A vertical thruster stands in a 65 mm water tunnel, on a hub in its middle. This housing keeps its motor dry and joins it to the hub. Datum: the hub's top face, upward positive.

- Hub: 40 mm outside. Its bore starts with a 36.5 mm seal bore, 5.5 deep with a lead-in; an M36 x 1 thread follows to 13.5 deep. Leads cross the hub 17 mm down.
- Motor: 26 mm in diameter, its mounting face at +11.5; it hangs 57 mm down and is put in from above.
- On that face stands a stack of 28.4 mm diameter, with two 1.5 mm O-rings between +43.9 and +49.2 that need a 28.5 mm bore.
- A cone, 34 mm outside with an M31 x 1 thread, clamps the stack. Its shoulder ends up at +60.
- A lead guide, 30.2 mm in diameter, enters 5 mm from below.
- Sea water at 15 bar; thrust 6 N both ways. It is screwed in from above, down the tunnel. 60 a year.

All interfaces are round and on one axis, so the housing is turned from 6061-T6 bar. It is painted outside.

The lower spigot is 12.5 mm long and stays above the leads. Its O-ring groove comes right under the shoulder and the M36 x 1 thread below it. So the ring seals in the hub's first bore, never enters the hub's thread, and keeps that thread dry.

Above the shoulder a 40 mm flange tapers to 34 mm, to match hub and cone and let the water by. Inside, a rib with a 26.5 mm bore lets the motor through and stops the stack at +11.5. Above it come the 28.5 mm bore and the cone's thread. The rim ends at +59.8, 0.2 mm short of the cone's shoulder, so the cone always clamps the stack first. Below the rib, 30.5 mm leaves room for guide and leads.

Above the hub, the dry wall is thinnest just under the rib, at 2.3 mm, and carries 1.5 x 17.6 / 2.3 = 11 MPa there. A slot across the rim, 3 x 1.5 mm, takes a blade key down the tunnel.

CAD program (OpenSCAD, mm):

```openscad
// Lift pod.
//
// The origin is the hub's top face, with z up. TUNNEL_BOTTOM, HUB_BOTTOM, HUB_TOP and LIFT_MOTOR_Z count from a level 28.5 above it.
// CONE_Z and POD_END_Z count from the motor's face, at +11.5.

$fn = 96;

LEAD_IN = 0.5;  // of bores, at 30 degrees
SEAL_LEAD = 20;  // degrees, where the stack's O-rings are squeezed into their bore
PLAY = 0.1;  // on diameter, off every sealed spigot
TUNNEL_BOTTOM = -64;
LIP_R = 1.5;
HUB_D = 40;
HUB_H = 34;
HUB_BOTTOM = TUNNEL_BOTTOM + LIP_R;
HUB_TOP = HUB_BOTTOM + HUB_H;
FINE_PITCH = 1;
// M31 x 1, DIN 13-5: the largest O-ring passes its crests 0.4 clear all round
POD_THREAD = 31;
POD_BORE = 28.5;
MOUTH_THREAD_L = 7;
MOUTH_L = 8.5;
MOUTH_CHAMFER = 0.2;
SPIGOT_RELIEF = 1.6;
HUB_THREAD = 36;
HUB_THREAD_CHAMFER = 0.7;
HUB_SEAL_D = 36.5;
HUB_GROOVE_AT = 2;
HUB_LAND_L = 5.2;
HUB_RELIEF_D = 34.5;
HUB_SPIGOT_L = 12.5;
GROOVE_W = 2;
GROOVE_DEPTH = 1.25;
MOTOR_ROOM_D = 30.5;
RIB_D = 26.5;
RIB_L = 3;
MOUNT_L = 31;
FLANGE_L = 8;
CONE_SPIGOT_L = 9.5;
CONE_Z = MOUNT_L + FLANGE_L + CONE_SPIGOT_L;
POD_END_Z = CONE_Z - 0.2;  // the cone clamps the drive before it meets the pod
POD_D = 34;
LIFT_MOTOR_Z = -17;
LIFT_FLANGE_L = 2;
LIFT_TAPER_L = 8;
// the slot in the rim takes a blade key
LIFT_SLOT_W = 3;
LIFT_SLOT_DEPTH = 1.5;

// The tapered mouth of a bore d that opens at z.
function lead_in(d, z, inward, size = LEAD_IN, angle = 30) = [
    [d / 2 + size, z],
    [d / 2, z + inward * size / tan(angle)]
];

function reversed(points) = [for (i = [len(points) - 1 : -1 : 0]) points[i]];

// A pod's countersunk thread, with the lead-in of its seal bore behind it.
function mouth(z, inward) =
    let (core = POD_THREAD - FINE_PITCH)
    concat(
        lead_in(POD_THREAD, z, inward, MOUTH_CHAMFER, 45),
        [
            [POD_THREAD / 2, z + inward * MOUTH_THREAD_L],
            [core / 2, z + inward * MOUTH_THREAD_L]
        ],
        lead_in(POD_BORE, z + inward * MOUTH_L, inward, (core - POD_BORE) / 2, SEAL_LEAD)
    );

// The male part for the tunnel's hub: from a shoulder at z = 0 downward, O-ring groove, relief and thread.
function hub_spigot() =
    let (
        land_r = (HUB_SEAL_D - PLAY) / 2,
        groove_r = HUB_SEAL_D / 2 - GROOVE_DEPTH
    )
    [
        [land_r, 0],
        [land_r, -HUB_GROOVE_AT],
        [groove_r, -HUB_GROOVE_AT],
        [groove_r, -HUB_GROOVE_AT - GROOVE_W],
        [land_r, -HUB_GROOVE_AT - GROOVE_W],
        [land_r, -HUB_LAND_L],
        [HUB_RELIEF_D / 2, -HUB_LAND_L],
        [HUB_RELIEF_D / 2, -HUB_LAND_L - SPIGOT_RELIEF],
        [HUB_THREAD / 2, -HUB_LAND_L - SPIGOT_RELIEF],
        [HUB_THREAD / 2, -HUB_SPIGOT_L + HUB_THREAD_CHAMFER],
        [HUB_THREAD / 2 - HUB_THREAD_CHAMFER, -HUB_SPIGOT_L]
    ];

LIFT_RIB_Z = LIFT_MOTOR_Z - HUB_TOP;
LIFT_END_Z = LIFT_RIB_Z + POD_END_Z;

module pod() {
    difference() {
        rotate_extrude()
            polygon(concat(
                // outside, from the rim down
                [
                    [POD_D / 2, LIFT_END_Z],
                    [POD_D / 2, LIFT_FLANGE_L + LIFT_TAPER_L],
                    [HUB_D / 2, LIFT_FLANGE_L],
                    [HUB_D / 2, 0]
                ],
                hub_spigot(),
                // inside, from the motor room up
                lead_in(MOTOR_ROOM_D, -HUB_SPIGOT_L, 1),
                [
                    [MOTOR_ROOM_D / 2, LIFT_RIB_Z - RIB_L],
                    [RIB_D / 2, LIFT_RIB_Z - RIB_L],
                    [RIB_D / 2, LIFT_RIB_Z],
                    [POD_BORE / 2, LIFT_RIB_Z]
                ],
                reversed(mouth(LIFT_END_Z, -1))
            ));
        translate([0, 0, LIFT_END_Z])
            cube([HUB_D, LIFT_SLOT_W, 2 * LIFT_SLOT_DEPTH], center = true);
    }
}

pod();
```
